- Front corner post of a balance's glass draft shield. One stands at the left and one at the right. It holds the fixed front pane and is the shut stop for a sliding side door.
- Datum: the vertical line where the mid-planes of both panes cross, at 90°.
- Glass: both 3 mm thick. The door's edge stops 4.3 mm behind the datum; the front pane's edge lies 4.6 mm inward of it. The door must find its way in unaided, and no draft may pass.
- Ends: the housing below and the roof above are 244 mm apart, each with an M3 screw on the datum.
- Room: 3.7 mm outward and forward, 7.6 mm inward and rearward.
- Load: in a 30 g shock forward, 98 N from the door and 47 N from the pane, spread over the length.
- Indoors, wiped with ethanol. 6,000 a year.

Both panes need a straight slot over the full 244 mm, and nothing changes along the way. That is an extrusion: 6063-T6, sawn, tapped at both ends and powder-coated.

The section is an L with two equal arms, 7 mm wide, each with a slot. It is symmetrical about its diagonal, so the same post, turned by 90°, serves the other corner.

The slots are 3.6 mm wide for 3 mm glass, and 3 mm deep, so glass and post overlap and block drafts. Their floors lie 4.3 mm from the datum, where the door has to stop. Over the last 2 mm the sides open at 15° to a mouth of about 4.7 mm, which leads the door in.

The corner between the slots stays solid for the M3 threads and carries the bending. In the shock, 145 x 244 / 8 = 4,400 N mm acts on it. A 7 x 7 mm core alone has 57 mm³, so the stress is 77 MPa, well below yield.

CAD program (OpenSCAD, mm):

```openscad
// Post.

$fn = 96;

GROOVE_Z = 72.5;
TOWER_TOP_Z = 316.5;
POST_OUT = 3.5;
POST_IN = 7.3;
SLOT_W = 3.6;
SLOT_FLOOR = 4.3;
LEAD_IN = 2;
LEAD_ANGLE = 15;
POST_R = 1.5;

TAP = 3;
TAP_DRILL = 2.5;
PITCH = 0.5;
TAP_DEPTH = 10.5;

POST_H = TOWER_TOP_Z - GROOVE_Z;
eps = 0.01;

// What drill and tap take away, from the origin up.
module tapped(size, drill, pitch, length) {
    r = drill / 2;
    depth = length + 4 * pitch;
    rotate_extrude()
        polygon([
            [0, -eps], [size / 2, -eps], [size / 2, length],
            [r, length], [r, depth], [0, depth + 0.6 * r]
        ]);
}

module slot() {
    mouth = SLOT_W / 2 + LEAD_IN * tan(LEAD_ANGLE);
    half = [
        [SLOT_W / 2, SLOT_FLOOR],
        [SLOT_W / 2, POST_IN - LEAD_IN],
        [mouth, POST_IN],  // the flare leads the door in
        [mouth, POST_IN + eps]
    ];
    polygon(concat(half, [for (i = [len(half) - 1 : -1 : 0]) [-half[i][0], half[i][1]]]));
}

// One slot for the door, one for the pane; the planes of both cross at the origin.
module post_section() {
    corner = [for (a = [-90 : 3.75 : 0])
        [POST_OUT - POST_R + POST_R * cos(a), -POST_OUT + POST_R + POST_R * sin(a)]];
    difference() {
        polygon(concat(corner, [
            [POST_OUT, POST_IN], [-POST_OUT, POST_IN], [-POST_OUT, POST_OUT],
            [-POST_IN, POST_OUT], [-POST_IN, -POST_OUT]
        ]));
        for (a = [0, 90])
            rotate(a) slot();
    }
}

module post() {
    difference() {
        linear_extrude(POST_H) post_section();
        tapped(TAP, TAP_DRILL, PITCH, TAP_DEPTH);
        translate([0, 0, POST_H])
            rotate([180, 0, 0])
                tapped(TAP, TAP_DRILL, PITCH, TAP_DEPTH);
    }
}

post();
```
